- A floor robot drives on to its dock and charges through two of these. 60,000 are needed a year.
- Datum: the middle of the contact face, z up into the robot.
- The dock's sprung contact slides on along y and may land anywhere within 18 × 15 mm. It carries 1 A at 19 V.
- The robot's plastic floor has its underside at z = 0.5 and its inside at z = 2.9.
- Two slots pass through it at x = ±9.75, each 1.2 × 4.4 mm, long side along y.
- Inside, a space of 23 × 7 mm round the middle is free up to z = 4.9, and open above that while the pads are fitted. A lead is soldered on there.
- Below the floor, the part must stay within a flat land of 25 × 22 mm.
- Damp from mopping, and rubbing at every docking.

The contact has to conduct, take solder and survive rubbing in the damp. Brass C260 does the first two and bends well; nickel plating protects the face. A progressive die makes it from 0.5 mm strip.

It is a shallow bridge, 20 × 15 mm overall. The flat face is 18.2 mm wide, so the whole landing area is usable. Rounded bends at both ends turn the strip up toward the slots. The front and rear edges are plain and stand 0.5 mm below the floor's underside, so how the dock's contact rides over them is still to be tested.

From each end a tab 4 mm wide goes up through its slot. After fitting, the tabs are folded inward over the inside of the floor by about 3.5 mm. That clamps the pad without screws or glue, and gives the lead a flat place for solder. A tab's section is 4 × 0.5 = 2 mm², so 1 A is only 0.5 A/mm².

CAD program (CadQuery, mm):

```python
"""Charging pad."""

import cadquery as cq

WALL = 2.4
BELLY = 11
FLOOR = BELLY + WALL
PAD_SIZE = (20, 15)
PAD_T = 0.5
PAD_Z = BELLY - 0.5
PAD_TAB_W, PAD_TAB_FOLD = 4, 3.5


def make_charging_pad():
    """A shallow bridge whose two tabs pass through the belly and are folded over inside it."""
    half, top = PAD_SIZE[0] / 2, FLOOR - PAD_Z
    inner, outer = PAD_T * 0.8, PAD_T * 1.8
    fold_inner, fold_outer = 0.05, PAD_T + 0.05
    tip = half - PAD_T - PAD_TAB_FOLD

    tabs = (
        cq.Workplane("XZ")
        .moveTo(0, 0)
        .lineTo(half - outer, 0)
        .tangentArcPoint((half, outer), relative=False)
        .lineTo(half, top + PAD_T - fold_outer)
        .tangentArcPoint((half - fold_outer, top + PAD_T), relative=False)
        .lineTo(tip, top + PAD_T)
        .lineTo(tip, top)
        .lineTo(half - PAD_T - fold_inner, top)
        .tangentArcPoint((half - PAD_T, top - fold_inner), relative=False)
        .lineTo(half - PAD_T, PAD_T + inner)
        .tangentArcPoint((half - PAD_T - inner, PAD_T), relative=False)
        .lineTo(0, PAD_T)
        .close()
        .extrude(PAD_TAB_W / 2, both=True)
        .mirror("YZ", union=True)
    )
    plate = (
        cq.Workplane("XY")
        .box(PAD_SIZE[0] - 2 * outer, PAD_SIZE[1], PAD_T, centered=(True, True, False))
        .edges("|Z")
        .fillet(1)
    )
    return tabs.union(plate)


result = make_charging_pad()
```
